Needed: 2,000 links a year that carry motion from a crank near a robot arm's shoulder to a lever at its elbow. The two pins are 116 mm apart, the same as the upper arm's pivots, and each turns in a flanged ball bearing, 3 x 9 x 4 mm with a flange 10.6 mm across and 0.8 mm thick, which the link carries. The force is up to 85 N in push or pull when the drive stalls, and with the elbow fully folded, the head of its pivot screw, 5.5 mm across, comes to 11.8 mm from the link's centre line.

Pushing is the hard case, because a thin link buckles sideways. A shank 5.8 mm wide in 1.9 mm 5052-H32 has a weak-axis second moment of 5.8 x 1.9³ / 12 = 3.3 mm⁴. Between pins 116 mm apart it buckles at π² x 70,000 x 3.3 / 116² = 170 N, twice the stall force. The same width leaves 6 mm to the elbow's screw head when the arm is folded.

The link is flat, so laser cutting gives the whole outline. Each eye is 13 mm across, which supports the 10.6 mm flange and leaves 2 mm of metal round the bearing. Fillets of 4 mm lead from shank to eye.

Both seats are then reamed to 8.99 mm for a light press, with retaining compound as well, since thin sheet grips a bearing over only 1.9 mm.

The model, in FreeCAD:

```python
"""Push rod."""

import math

import FreeCAD as App
import Part
from FreeCAD import Vector

T = 1.9
PRESS = 0.01  # bearing seats are reamed so much under
PIVOT_BEARING = (3, 9, 4, 10.6, 0.8)  # MF93ZZ
PIVOT_SEAT = PIVOT_BEARING[1] - PRESS
ARM_L = 116
ROD_W, ROD_EYE_D, ROD_BLEND = 5.8, 13, 4

# centre of a blend, seen from its eye
eye_r = ROD_EYE_D / 2
blend_y = ROD_W / 2 + ROD_BLEND
blend_x = math.sqrt((eye_r + ROD_BLEND) ** 2 - blend_y ** 2)
# where the blend meets the eye, and the middle of its arc
k = eye_r / (eye_r + ROD_BLEND)
touch_x, touch_y = k * blend_x, k * blend_y
mid_angle = (math.atan2(blend_y, blend_x) + 2.5 * math.pi) / 2
mid_x = blend_x + ROD_BLEND * math.cos(mid_angle)
mid_y = blend_y + ROD_BLEND * math.sin(mid_angle)

# half the outline at a time, counterclockwise: eye, blend, side, blend
edges = []
for x, s in ((0, 1), (ARM_L, -1)):
    far = ARM_L - x
    eye_start = Vector(x + s * touch_x, s * touch_y, 0)
    eye_end = Vector(x + s * touch_x, -s * touch_y, 0)
    side_start = Vector(x + s * blend_x, -s * ROD_W / 2, 0)
    side_end = Vector(far - s * blend_x, -s * ROD_W / 2, 0)
    next_eye = Vector(far - s * touch_x, -s * touch_y, 0)
    edges += [
        Part.Arc(eye_start, Vector(x - s * eye_r, 0, 0), eye_end).toShape(),
        Part.Arc(eye_end, Vector(x + s * mid_x, -s * mid_y, 0), side_start).toShape(),
        Part.LineSegment(side_start, side_end).toShape(),
        Part.Arc(side_end, Vector(far - s * mid_x, -s * mid_y, 0), next_eye).toShape(),
    ]

profile = Part.Face(Part.Wire(edges))
rod = profile.extrude(Vector(0, 0, T))
for x in (0, ARM_L):
    rod = rod.cut(Part.makeCylinder(PIVOT_SEAT / 2, T + 2, Vector(x, 0, -1)))

result = rod
Part.show(result)
```
